Each column head of a folding gantry needs a piece that carries the hinge of a diagonal tube. Make eight a year.

Datum: the column's axis at hinge level, x toward the frame's centre. The column is drawn tube, 76 mm outside. The hinge pin, 16 mm, lies along y at x = 128, in two flanged bushes of 18 mm outside, 12 long overall, flange 24 × 1. The tube's fork has a slot 30.4 wide, whose floor is 30 mm beyond the pin.

Side plates lie against y = ±44, each held by an M6 screw at hinge level whose tip enters a hole in the column. A cover lies against x = −44. Two M6 screws at y = ±30, 10 mm up, come through it from a rope sheave, which pulls toward the centre with up to 1.1 kN. On one column in four they come from the rope's winch instead; its rope pulls with up to 750 N, midway between x and −y, on a line that passes 76 mm from the back's edge at y = −44. Other head parts leave 35 mm free below hinge level and 90 above.

Drawn tube varies, so a close bore can't be relied on. I bore the block to 76.3 mm and cut a 2 mm slit in one back corner; an M5 screw closes it on the column. The side screws' tips place the block before it is clamped.

It is milled from 6061-T6, 40 mm high, with flat sides and back for the plates. The sheave's pull presses the cover against that back, so its two M6 threads, 10.5 mm deep, mainly hold position. The winch's rope tips the winch about the edge at y = −44, so there the thread at y = 30 is pulled with up to 750 × 76 / 74 = 770 N; the screw reaches 9 mm into it, which in this alloy holds over ten times that.

One arm, 28 mm wide, reaches to the hinge. Two 1 mm bush flanges bring it to 30, which leaves 0.4 mm of play in the fork. The arm ends 19 mm beyond the pin and is rounded to 19 mm above and below, so it turns clear of the slot's floor at 30. The bush seats have 1 mm chamfers to clear the bend under the flanges.

The part in FreeCAD (millimetres):

```python
"""Diagonal block."""

import math
import FreeCAD as App
import Part
from FreeCAD import Vector

DIAGONAL_REACH = 128
DIAGONAL_Z = 1855
LUG_W, LUG_R = 28, 19
BUSH_OD = 18
BUSH_CHAMFER = 1  # at the mouth of its seat, to clear the bend under an ISO 3547 bush's flange
COLUMN_D = 76
COLUMN_PLAY = 0.3
SLIT_W, SLIT_X, PINCH_Y, PINCH_SINK, PINCH_BORE = 2, -29, 38, 7, 9.5
BLOCK_HALF = 44
BLOCK_H = 40
RIGGER_Z = 1865
RIGGER_SCREW_Y = 30
PITCH = {3: 0.5, 4: 0.7, 5: 0.8, 6: 1.0, 8: 1.25, 10: 1.5, 12: 1.75, 20: 1.5}
CORE = {3: 2.5, 4: 3.3, 5: 4.2, 6: 5.0, 8: 6.8, 10: 8.5, 12: 10.2}
CLEAR = {3: 3.4, 4: 4.5, 5: 5.5, 6: 6.6, 8: 9}
LEAD_IN = 0.5
CORNER_R = 6.5


def hole(origin, normal, d, depth):
    """A cutter that goes in at origin, against the face's normal."""
    return Part.makeCylinder(d / 2, depth, origin, -normal)


def countersink(origin, normal, d, across):
    return Part.makeCone(across / 2, d / 2, (across - d) / 2, origin, -normal)


def tapped(origin, normal, m, depth):
    """A blind thread, drilled three pitches deeper."""
    return [
        hole(origin, normal, m, depth),
        hole(origin, normal, CORE[m], depth + 3 * PITCH[m]),
    ]


def bush_seats(x, width):
    """A bore along y that takes a flanged bush in each face."""
    cutters = [hole(Vector(x, width / 2, 0), Vector(0, 1, 0), BUSH_OD, width)]
    for side in (1, -1):
        cutters.append(countersink(Vector(x, side * width / 2, 0), Vector(0, side, 0),
                                   BUSH_OD, BUSH_OD + 2 * BUSH_CHAMFER))
    return cutters


def outline_side(side, length, width):
    """One side of the outline, from the back corner to the arm's tip."""
    corner_y = width / 2 + CORNER_R
    corner_x = math.sqrt((BLOCK_HALF + CORNER_R) ** 2 - corner_y ** 2)
    turn = math.atan2(corner_y, corner_x)
    round_mid = (turn + math.pi / 2) / 2
    corner_mid = (turn + math.pi + 3 * math.pi / 2) / 2

    back = Vector(-BLOCK_HALF, side * BLOCK_HALF, 0)
    round_start = Vector(0, side * BLOCK_HALF, 0)
    round_middle = Vector(BLOCK_HALF * math.cos(round_mid), side * BLOCK_HALF * math.sin(round_mid), 0)
    corner_start = Vector(BLOCK_HALF * math.cos(turn), side * BLOCK_HALF * math.sin(turn), 0)
    corner_middle = Vector(corner_x + CORNER_R * math.cos(corner_mid),
                           side * (corner_y + CORNER_R * math.sin(corner_mid)), 0)
    corner_end = Vector(corner_x, side * width / 2, 0)
    tip = Vector(length, side * width / 2, 0)
    return [
        Part.LineSegment(back, round_start).toShape(),
        Part.Arc(round_start, round_middle, corner_start).toShape(),
        Part.Arc(corner_start, corner_middle, corner_end).toShape(),
        Part.LineSegment(corner_end, tip).toShape(),
    ]


def head_block_outline(length, width):
    """Square at the back, round in front, with an arm along x."""
    front = Part.LineSegment(Vector(length, -width / 2, 0), Vector(length, width / 2, 0)).toShape()
    back = Part.LineSegment(Vector(-BLOCK_HALF, BLOCK_HALF, 0), Vector(-BLOCK_HALF, -BLOCK_HALF, 0)).toShape()
    right = outline_side(-1, length, width)
    left = outline_side(1, length, width)
    return Part.Face(Part.Wire(right + [front] + left[::-1] + [back]))


def column_bore(height):
    """With a slit and its pinch screw in the back corner, under the head's plates"""
    d = COLUMN_D + COLUMN_PLAY
    cutters = [hole(Vector(0, 0, height / 2), Vector(0, 0, 1), d, height)]
    for side in (1, -1):
        cutters.append(countersink(Vector(0, 0, side * height / 2), Vector(0, 0, side), d, d + 2 * LEAD_IN))
        cutters.append(hole(Vector(0, side * BLOCK_HALF, 0), Vector(0, side, 0), 6, 10))

    pinch_screw = Vector(-BLOCK_HALF, PINCH_Y, 0)
    back = Vector(-1, 0, 0)
    cutters.append(hole(pinch_screw, back, PINCH_BORE, PINCH_SINK))
    cutters.append(hole(pinch_screw, back, CLEAR[5], BLOCK_HALF + SLIT_X))
    cutters += tapped(pinch_screw, back, 5, PINCH_SINK + 17.5)

    cutters.append(Part.makeBox(SLIT_W, COLUMN_D, height,
                                Vector(SLIT_X - SLIT_W / 2, BLOCK_HALF - COLUMN_D / 2, -height / 2)))
    return cutters


reach = DIAGONAL_REACH + LUG_R
outline = head_block_outline(reach, LUG_W)
block = outline.translated(Vector(0, 0, -BLOCK_H / 2)).extrude(Vector(0, 0, BLOCK_H))
block = block.makeFillet(LUG_R, [e for e in block.Edges
                                 if e.CenterOfMass.x > reach - 0.01 and abs(e.CenterOfMass.z) > 1])

cutters = column_bore(BLOCK_H) + bush_seats(DIAGONAL_REACH, LUG_W)
for side in (1, -1):
    cutters += tapped(Vector(-BLOCK_HALF, side * RIGGER_SCREW_Y, RIGGER_Z - DIAGONAL_Z), Vector(-1, 0, 0), 6, 10.5)

result = block.cut(cutters).removeSplitter()
Part.show(result)
```
